- Sits in the front end of a drone's tail tube, where one cross bolt holds the tail to the fuselage. It keeps the bolt from crushing the tube and carries the tail's connector.
- Tube: carbon, 22 × 20.
- Bolt: M3, level, through the tube's axis, 20 mm behind the tube's end. Allow 500 N of preload.
- Connector: 10 wide, 5.5 high, 8 mm of it inside the tube and 7 mm ahead of the tube's end. Its middle is 4.4 above the axis. It mates as the tail is pushed in.
- Three leads, up to 2.5 mm thick, run aft from the connector.
- 200 a year.

The bolt squeezes the tube sideways, so only a level bar across the bore has to be solid. The plug is a 19.7 mm round core cut flat above and below, 7.6 mm high. This leaves 6.9 mm free above it for the leads.

Preload of 500 N on roughly 7.6 × 10 mm round the bolt, less its hole, gives about 7.5 MPa. PA12 bears that easily, and sintering makes the small shape without a tool.

The core is 25.9 mm long: from the tube's end to 6 mm past the bolt. Its bolt hole is 3.4 mm. The 0.15 mm left all round is filled with glue, so the wall is backed before the bolt is tightened.

At the front, a recess 10.2 mm wide lowers the upper flat by about 1.5 mm. The connector is bonded there, and the step behind it takes the push when the tail is plugged in.

The model, in CadQuery:

```python
"""Tail plug. The core that the tail's cross bolt clamps; the leads pass its flat. It reaches to the tube's end and carries the tail's connector there.
The origin is where the bolt crosses the tube's axis; z points aft and y down."""

import cadquery as cq

GLUE = 0.1  # bond line
BOND, PUSH = 0.3, 0.2  # play of a printed or moulded round seat that is bonded, and of one that is pushed together
TAIL_TUBE, TAIL_TUBE_Y, TAIL_BOLT_Y = (22, 20), (265, 460), 285
TAIL_CONNECTOR, TAIL_CONNECTOR_Z = (10, 5.5), 4.4  # eight poles; above the tail tube's axis
CLEAR = {2: 2.4, 2.5: 2.9, 3: 3.4, 4: 4.3}

end = TAIL_TUBE_Y[0] - TAIL_BOLT_Y
floor = TAIL_CONNECTOR[1] / 2 - TAIL_CONNECTOR_Z + GLUE

flats = cq.Workplane("XY").box(30, 4.5 + 3.1, 60, centered=(True, False, True)).translate((0, -3.1, 0))
bolt = cq.Workplane("YZ").circle(CLEAR[3] / 2).extrude(TAIL_TUBE[0] / 2, both=True)
connector = (
    cq.Workplane("XY")
    .box(TAIL_CONNECTOR[0] + PUSH, 10, 8 + GLUE, centered=(True, False, False))
    .translate((0, floor - 10, end))
)

plug = (
    cq.Workplane("XY", origin=(0, 0, end + GLUE))
    .circle((TAIL_TUBE[1] - BOND) / 2)
    .extrude(6 - end - GLUE)
    .edges("%CIRCLE")
    .chamfer(0.4)
    .intersect(flats)
    .cut(bolt)
    .cut(connector)
)

result = plug
```
